A servo reads its angle from a disc magnet, 2.5 mm across and 1.5 thick, that must turn with the output shaft above a sensor board. This part joins the two and stays in the lower bearing when the shaft is pulled out. Take the bearing's underside as zero: its bore is 4 mm and it reaches up to 2. The steel shaft ends at zero in a D of 2.2 mm, 2.9 long, with its flat 0.75 from the axis. The magnet's lower face belongs at -2.7; the board's surface is at -4.4, and a gear passes overhead at 3.05. Pressing on a horn sends 50 N down the shaft into the bearing's inner ring. The part must not disturb the magnetic field. Quantity: 30,000 a year.

It must be non-magnetic and must grip a bearing, a magnet and a shaft without glue, so I mould it in acetal, which gives a little at each press fit.

A 5 mm flange, 0.7 mm thick, rests on the bearing's inner ring. The 50 N push enters at the socket's floor and hangs on the wall up to that flange: about 9 mm² of acetal, or 5.5 MPa. The seat is 4.03 mm for a light press. Below the bearing the nose is slightly smaller, so it passes through freely.

The socket is a D, 0.03 mm under the key, so the angle has no play and the shaft still pulls out. Its mouth is chamfered.

The magnet's pocket has 0.1 mm of play and four small ribs that are crushed to size, so a magnet at either end of its tolerance stays centred. A 1.2 mm web separates pocket and socket.

CAD program (OpenSCAD, mm):

```openscad
// Magnet carrier. It stays in the lower bearing with the magnet. The output gear's key is a tight push fit in its socket, and pulls out for a change of gears. Heights are from the servo's bottom face: the bearing's underside, the brief's zero, lies at 12.6.

$fn = 96;
eps = 0.01;

LEAD_IN = 0.3;
EDGE_BREAK = 0.1;
STEM_END = 12.6;  // stands on the floor of the carrier's socket
KEY_D = 2.2;
KEY_FLAT = 0.75;
LOWER_BEARING = [4, 8, 2];  // MR84: bore, outside, width
LOWER_BEARING_Z = 12.6;
MAGNET_D = 2.5;
MAGNET_T = 1.5;
MAGNET_Z = 9.9;
CARRIER_FLANGE = [5, 0.7];  // rests on the lower bearing's inner ring
CARRIER_PRESS = 0.03;  // in the bearing and on the stem's key
CARRIER_TOP = LOWER_BEARING_Z + LOWER_BEARING[2] + CARRIER_FLANGE[1];
// the magnet's pocket has play, and four ribs that are crushed to size
CRUSH_RIB_W = 0.3;
RIB_PLAY = 0.1;
RIB_PRESS = 0.08;

seat_r = (LOWER_BEARING[0] + CARRIER_PRESS) / 2;
flange_z = CARRIER_TOP - CARRIER_FLANGE[1];
socket_r = (KEY_D - CARRIER_PRESS) / 2;
nose_r = seat_r - CARRIER_PRESS;
pocket_r = (MAGNET_D + RIB_PLAY) / 2;

module body() {
    rotate_extrude()
        polygon([
            [0, MAGNET_Z + MAGNET_T],
            [pocket_r, MAGNET_Z + MAGNET_T],
            [pocket_r, MAGNET_Z + LEAD_IN],
            [pocket_r + EDGE_BREAK / 2, MAGNET_Z],
            [nose_r - EDGE_BREAK, MAGNET_Z],
            [nose_r, MAGNET_Z + LEAD_IN],
            [nose_r, LOWER_BEARING_Z - LEAD_IN],
            [seat_r, LOWER_BEARING_Z],
            [seat_r, flange_z],
            [CARRIER_FLANGE[0] / 2, flange_z],
            [CARRIER_FLANGE[0] / 2, CARRIER_TOP],
            [0, CARRIER_TOP]
        ]);
}

module crush_ribs() {
    for (a = [0 : 90 : 270])
        rotate([0, 0, a])
            translate([(MAGNET_D - RIB_PRESS + CRUSH_RIB_W) / 2, 0, MAGNET_Z + LEAD_IN])
                cylinder(h = MAGNET_T - LEAD_IN + eps, r = CRUSH_RIB_W / 2);
}

// Half section of the socket, out to x, with the lead-in at its mouth
module socket_profile(x, back, floor_z) {
    polygon([
        [back, floor_z],
        [x, floor_z],
        [x, CARRIER_TOP - LEAD_IN],
        [x + LEAD_IN + eps, CARRIER_TOP + eps],
        [back, CARRIER_TOP + eps]
    ]);
}

module key_socket() {
    intersection() {
        rotate_extrude()
            socket_profile(socket_r, 0, STEM_END);
        // the key's flat
        rotate([90, 0, 0])
            linear_extrude(height = 2 * KEY_D, center = true)
                socket_profile(KEY_FLAT - CARRIER_PRESS / 2, -KEY_D, STEM_END - 1);
    }
}

difference() {
    union() {
        body();
        crush_ribs();
    }
    key_socket();
}
```
